The front skin of a quadcopter's body keeps rain off the avionics; 20 are needed a year. From a datum on the ground under the rotors' centre (x left, y aft, z up), it meets the shoulder skins at y = -156, where the body is about 315 mm wide and runs from z = 100 to 369 and the shoulders offer a 15 mm lap inside, and it may reach forward to y = -650. Two landing struts, 20 x 38 mm, pass through it on axes through (±100, -216, 184) that lean inward 42 degrees, into a wall that is bonded inside it and hands it part of their 500 N thrusts, two upright oval arms, 40 x 48 mm, cross the joint at 45 degrees at z = 240, and a hatch whose front edge is at y = -211 presses a 4.5 mm gasket onto it and locks into two knurled 6 x 7 mm receptacles at (±22, -195).

The struts' thrust arrives spread along the bonded wall, so a thin skin will do; beyond that the piece needs a smooth shape, accurate ports and little mass. At 20 a year a mould for a double-curved nose doesn't pay, so it is sintered in PA12 with a 1.2 mm wall and sprayed satin. It is 434 mm long and prints standing on its open rear end, which also lets the powder out.

The hatch opening starts 17 mm inside the hatch's edge. That leaves a flange wide enough for the gasket and for the two receptacles, which sit in bosses 9.6 mm across, since 1.2 mm of skin can't hold them. The strut ports measure 20.9 x 39.2 mm, so the struts slide through after the body is bonded. The arm ports have 0.3 mm of play all round and are open at the joint, because the seam runs through them.

CAD program (build123d, mm):

```python
"""Nose shell."""

import math
from functools import cache
from build123d import *

DOWN = (Align.CENTER, Align.CENTER, Align.MAX)
SIDES = (1, -1)
PLAY = 0.3  # round printed pieces
HULL = [
    # y, top, ridge, flank (x, z), chine (x, z), chine's rounding, bilge (x, z), tuck (x, z), keel, bottom
    (-590, 250, 5, (13, 246), (21, 241), 5, (15, 237), (10, 235), 5, 234),
    (-557, 278, 12, (35, 268), (51, 243), 7, (38, 226), (23, 220), 11, 218),
    (-492, 305, 18, (39, 283), (72, 241), 8, (60, 214), (37, 203), 17, 199),
    (-418, 327, 18, (60, 301), (89, 239), 10, (77, 205), (49, 188), 22, 183),
    (-348, 342, 14, (73, 308), (102, 250), 22, (87, 198), (54, 175), 26, 168),
    (-291, 353, 14, (70, 305), (107, 260), 28, (99, 194), (59, 169), 27, 150),
    (-257, 358, 20, (70, 310), (118, 269), 29, (106, 189), (63, 166), 26, 138),
    (-212, 362, 27, (77, 318), (130, 270), 30, (111, 191), (67, 163), 41, 100),
    (-154, 370, 33, (91, 314), (157, 262), 30, (132, 191), (76, 156), 47, 100),
    (-117, 374, 37, (119, 312), (213, 253), 25, (178, 183), (89, 147), 57, 100),
    (-82, 376, 35, (137, 317), (210, 266), 16, (195, 166), (102, 132), 62, 100),
    (-21, 379, 37, (150, 333), (200, 283), 13, (205, 145), (99, 131), 60, 100),
    (59, 383, 44, (141, 336), (193, 271), 12, (204, 153), (89, 143), 58, 100),
    (119, 381, 53, (121, 339), (208, 250), 16, (204, 166), (79, 152), 58, 100),
    (160, 384, 55, (104, 341), (174, 246), 26, (166, 178), (70, 159), 54, 100),
    (202, 389, 53, (94, 342), (126, 243), 28, (122, 185), (61, 163), 40, 140),
    (263, 373, 36, (72, 337), (108, 242), 28, (97, 192), (55, 173), 28, 166),
    (335, 376, 21, (53, 330), (107, 248), 26, (79, 207), (46, 192), 22, 188),
    (394, 376, 15, (36, 336), (64, 282), 18, (48, 250), (30, 238), 14, 234),
    (445, 374, 12, (20, 356), (27, 335), 8, (22, 318), (14, 310), 7, 307),
    (476, 368, 5, (10, 361), (11, 354), 3, (11, 346), (7, 342), 3, 341),
]
NOSE_Y = HULL[0][0]
WALL = 1.2
SEAM_FRONT = -156
HATCH_FRONT, HATCH_REAR = -211, 264
HATCH_PLAN = [(32, -203), (68, -178), (100, -144), (142, -91), (173, -38), (183, 16), (170, 80), (126, 138), (90, 194), (52, 250)]
HATCH_FLANGE = 17
HATCH_FROM_Z = 276
SEAT_Z = 0.6
RECEPTACLE = (6, 7)
HATCH_STUDS = [(22, -195), (87, -143), (137, -80), (165, 62), (109, 143), (30, 248)]
ARM_Z = 240
ROTORS = {"front right": (225, 1, 7), "rear right": (135, -1, 94), "rear left": (45, 1, 7), "front left": (315, -1, 94)}  # bearing, hand, blade angle
ARM = [
    # one skin from the root over the neck to the pod's tip: radius, half width, waist, crown above it, belly below it, the belly's roundness
    (196, 20, 0, 24, 24, 1),
    (240, 20, 0, 24, 24, 1),
    (290, 19.5, 0, 23.5, 23.5, 1),
    (350, 18.5, 0, 22.5, 22.5, 1),
    (420, 17.5, 0, 21, 21, 1),
    (490, 16, 0, 19, 19, 1),
    (555, 15, 0, 17.5, 17.5, 1),
    (598, 14.5, 0, 16, 16, 1),
    (622, 15, -1, 16.5, 15, 1),
    (640, 18, -3, 18, 14.5, 0.9),
    (656, 27, -6, 21, 14.5, 0.7),
    (675, 42, -7, 26, 16, 0.5),
    (699, 49, -5, 28.5, 17, 0.5),
    (722, 42, -3.5, 24.5, 16, 0.5),
    (737, 27, -2, 15.5, 13, 0.5),
    (743, 12, -2, 8, 9, 0.7),
    (744, 2, -2, 1.5, 1.5, 1),
]
LEG_ROOT = (100, 184)
LEG_SLANT = 42
LEG_T = 20
LEG_ROUND = 9
STRUT_W = 38
STRUT_Y = (-216, 210)
TONGUE_FROM = 7
ARMS = [Pos(0, 0, ARM_Z) * Rot(0, 0, bearing) for bearing, _, _ in ROTORS.values()]
STRUTS = [Pos(side * LEG_ROOT[0], y, LEG_ROOT[1]) * Rot(0, -side * LEG_SLANT, 0) * Pos(0, 0, TONGUE_FROM) for side in SIDES for y in STRUT_Y]


@cache
def hull_net(grow):
    """The control points of the skin's left half, from keel to spine at each station, moved outward by grow."""
    rings = []
    for y, top, ridge, flank, chine, rounding, bilge, tuck, keel, bottom in HULL:
        above, below = (tuple(Vector(chine) + (Vector(to) - Vector(chine)).normalized() * rounding)[:2] for to in (flank, bilge))
        half = [*[(share * keel, bottom) for share in (0, 0.35, 0.75, 1)], tuck, bilge, below, chine, above, flank, (ridge, top), (0, top)]
        rings.append([Vector(x, y, z) for x, z in half])
    nose, tail = ([Vector(0, row[0], row[4][1])] * len(half) for row in (HULL[0], HULL[-1]))
    moved = []
    for before, ring, after in zip([nose, *rings], rings, [*rings[1:], tail]):
        moved.append([])
        for k, point in enumerate(ring):
            around = Vector(1, 0, 0) if k < 2 else Vector(-1, 0, 0) if k > 9 else (ring[k + 1] - point).normalized() + (point - ring[k - 1]).normalized()
            normal = (after[k] - before[k]).cross(around).normalized()
            across = Vector(normal.X, 0, normal.Z)
            moved[-1].append(point + across * (grow / max(across.length ** 2, 0.3)))
    return [[a * 2 - b for a, b in zip(nose, moved[0])], nose, *moved, tail, [a * 2 - b for a, b in zip(tail, moved[-1])]]


def blend(values, t):
    """A uniform cubic B-spline's value at t."""
    k, f = int(t), t % 1
    weights = ((1 - f) ** 3, 3 * f ** 3 - 6 * f ** 2 + 4, -3 * f ** 3 + 3 * f ** 2 + 3 * f + 1, f ** 3)
    a, b, c, d = (value * (weight / 6) for value, weight in zip(values[k - 1:k + 3], weights))
    return a + b + c + d


def station(y):
    stations = [ring[0].Y for ring in hull_net(0)]
    low, high = 1.05, len(stations) - 2.08
    for _ in range(50):
        middle = (low + high) / 2
        low, high = (middle, high) if blend(stations, middle) < y else (low, middle)
    return low


def hull_section(t, grow):
    poles = [blend(line, t) for line in zip(*hull_net(grow))]
    knots = [0] * 4 + [k + 0.5 for k in range(1, 9)] + [10] * 4
    return Wire([Edge.make_bspline(half, knots, 3) for half in (poles, [(-p.X, p.Y, p.Z) for p in reversed(poles)])])


def hull(*layers):
    """The solid within layers (distance from the skin, from y, to y) that follow each other end to end."""
    faces, ends = [], []
    for grow, y0, y1 in layers:
        t0, t1 = sorted((station(y0), station(y1)))
        steps = max(math.ceil(4 * (t1 - t0)), 3)
        sections = [hull_section(t0 + (t1 - t0) * k / steps, grow) for k in range(steps + 1)]
        faces += Solid.make_loft(sections).faces().filter_by(GeomType.BSPLINE)
        ends += [sections[0], sections[-1]] if y0 < y1 else [sections[-1], sections[0]]
    steps = list(zip(ends[1:-1:2], ends[2::2]))
    steps += [(ends[0], ends[-1])] if layers[0][1] == layers[-1][2] else [ends[:1], ends[-1:]]
    for wires in steps:
        *inner, outer = sorted(wires, key=lambda wire: wire.length)
        faces.append(Face(outer, inner))
    return Solid(Shell(faces))


@cache
def hatch_prism(inset):
    """What lies within the hatch's outline, seen from above."""
    points = [(0, HATCH_FRONT), *HATCH_PLAN, (0, HATCH_REAR), *[(-x, y) for x, y in reversed(HATCH_PLAN)]]
    rim = Edge.make_spline([Vector(x, y, HATCH_FROM_Z) for x, y in points], periodic=True)
    inner = [rim @ (k / 48) + Vector(0, 0, inset).cross(rim % (k / 48)) for k in range(48)]
    edges = [Edge.make_spline((inner * 2)[k:k + 5], [rim % (n % 48 / 48) for n in (k, k + 4)]) for k in range(2, 48, 4)]
    return Solid.extrude(Face(Wire(edges)), (0, 0, 140))


def on_skin(x, y):
    """The point of the upper skin above (x, y)."""
    return hull_section(station(y), 0).closest_points(Edge.make_line((x, y, HATCH_FROM_Z), (x, y, HATCH_FROM_Z + 140)))[0]


@cache
def hatch_seats():
    """The places of the hatch studs on the skin, z outward."""
    seats = []
    for x, y in HATCH_STUDS:
        point, normal = on_skin(x, y), (on_skin(x + 2, y) - on_skin(x - 2, y)).cross(on_skin(x, y + 2) - on_skin(x, y - 2))
        seats += [Plane((side * point.X, point.Y, point.Z), z_dir=(side * normal.X, normal.Y, normal.Z)).location for side in SIDES]
    return seats


def opened(skin, y0, y1, side=0):
    """A length of shell with the bosses of the hatch's receptacles and the ports of arms and legs."""
    seats = [seat for seat in hatch_seats() if y0 < seat.position.Y < y1 and seat.position.X * side >= 0]
    root, half_width, _, half_height, *_ = ARM[0]
    with BuildPart() as shell:
        add(skin)
        with Locations(*seats), Locations((0, 0, SEAT_Z)):
            Cylinder(RECEPTACLE[0] / 2 + 1.8, RECEPTACLE[1] + 1.5, align=DOWN)
            Cylinder(RECEPTACLE[0] / 2, RECEPTACLE[1] + 0.5, align=DOWN, mode=Mode.SUBTRACT)
        with BuildSketch(*[Plane(arm * Plane.YZ.offset(root - 4).location) for arm in ARMS]):
            Ellipse(half_width + PLAY, half_height + PLAY)
        extrude(amount=70, mode=Mode.SUBTRACT)
        if struts := [strut for strut in STRUTS if y0 < strut.position.Y < y1]:
            with BuildSketch(*struts):
                RectangleRounded(LEG_T + 3 * PLAY, STRUT_W + 4 * PLAY, LEG_ROUND)
            extrude(amount=25, both=True, mode=Mode.SUBTRACT)
    return shell.part


with BuildPart() as nose:
    add(hull((0, NOSE_Y, SEAM_FRONT), (-WALL, SEAM_FRONT, NOSE_Y + 10)))
    add(hatch_prism(HATCH_FLANGE), mode=Mode.SUBTRACT)

result = opened(nose.part, NOSE_Y, SEAM_FRONT)
```
